Close the top of a sampler's column, and steady its lead screw there.

Datum: lead screw axis, 26 above the foot of the column's tube; x right, y back, z up.
- Tube: outside x ±15, y -34 to 26, wall 1.5, top at z 204.6
- Inside it a spine, 8 thick, ends at z 198. It has M3 threads at x -1.5 and 6.5, y -28, and must carry the cap; the tube must not be squeezed
- Lead screw: 5 mm journal up to z 203, in a 685 bearing (5 x 11 x 5) that lets it grow lengthwise
- A 2 mm lead rises at x -11.3, y -26, crosses, and goes down into a switch at x 6.5, y -10

It is in full view, white, and sees acid fumes. The top may not pass z 210. Quantity: 200 a year.

Two things could carry this cap, and only the spine may. So a plug, 7 mm deep, seats on the spine at z 198, and the brim above it stays 0.4 clear of the tube. Tightening the two countersunk screws then bends neither the spine nor the rail on it. The plug has 0.15 of play a side in the tube, enough to hold its top in line.

The bearing is pressed into a 10.99 bore, 5 deep. Behind it a 9 mm bore goes 1.5 deeper, so the journal's end stays free to move. The lead crosses in a slot 6.4 wide, milled into the plug up to the brim. About 3 mm of metal is left between slot and bearing.

It is milled from 6061: plug and bearing seat first, then the 2 mm brim. Tumbling breaks the brim's lower edge, so the white powder holds there.

The model, in CadQuery:

```python
"""Column cap. Its plug joins the tube's top to the spine, and carries the lead screw's floating bearing."""

import math

import cadquery as cq

CLEAR = {2: 2.4, 2.5: 2.9, 3: 3.4, 4: 4.5, 5: 5.5}  # ISO 273, medium
LEAD_IN = 0.4
SWITCH_LIFT = 11
SWITCH_THICK = 6
TUBE_X = (-15, 15)
TUBE_Y = (-34, 26)
TUBE_TOP = 204.6
TUBE_WALL = 1.5
CAP = 2
CAP_Z, CAP_BRIM = 198, TUBE_TOP + 0.4  # the cap seats on the spine and its brim stays clear of the tube, so its screws bend nothing
PLATE_Y = (-37, -32)
SPINE_FACE = -24
SPINE_Y = (PLATE_Y[1] + SPINE_FACE) / 2
CAP_SCREWS = [(-1.5, SPINE_Y), (6.5, SPINE_Y)]
CAP_SEAT = 10.99
Z_SWITCH_X = 6.5
Z_LEAD_X = -11.3
Z_LEAD_Y = SPINE_FACE - 2


def window(u, v, z, height, radius):
    """A block between two u and two v, with its upright edges rounded."""
    return (
        cq.Workplane("XY", origin=(sum(u) / 2, sum(v) / 2, z))
        .rect(u[1] - u[0], v[1] - v[0])
        .extrude(height)
        .edges("|Z")
        .fillet(radius)
    )


def inside(span, by):
    return span[0] + by, span[1] - by


brim = window(TUBE_X, TUBE_Y, CAP_BRIM, CAP, TUBE_WALL)
plug = window(
    inside(TUBE_X, TUBE_WALL + 0.15), inside(TUBE_Y, TUBE_WALL + 0.15), CAP_Z, CAP_BRIM - CAP_Z, 2
)

# a way for the home switch's lead
lead_x = Z_SWITCH_X - Z_LEAD_X
lead_y = SPINE_FACE + SWITCH_LIFT + SWITCH_THICK / 2 - Z_LEAD_Y
lead_way = (
    cq.Workplane("XY", origin=(Z_LEAD_X, Z_LEAD_Y, CAP_Z))
    .slot2D(2 * math.hypot(lead_x, lead_y) + 6.4, 6.4, math.degrees(math.atan2(lead_y, lead_x)))
    .extrude(CAP_BRIM - CAP_Z)
)

# bearing 685, pressed in
bearing_bore = (
    cq.Workplane("XZ", origin=(0, 0, CAP_Z))
    .polyline([
        (0, 0),
        (CAP_SEAT / 2 + LEAD_IN, 0),
        (CAP_SEAT / 2, LEAD_IN),
        (CAP_SEAT / 2, 5),
        (9 / 2, 5),
        (9 / 2, 6.5),
        (0, 6.5),
    ])
    .close()
    .revolve(360, (0, 0, 0), (0, 1, 0))
)

cap = (
    brim.union(plug)
    .cut(lead_way)
    .cut(bearing_bore)
    .faces(">Z")
    .workplane(origin=(0, 0, 0))
    .pushPoints(CAP_SCREWS)
    .cskHole(CLEAR[3], 2 * 1.12 * 3, 90)  # For ISO 10642.
)

result = cap
```
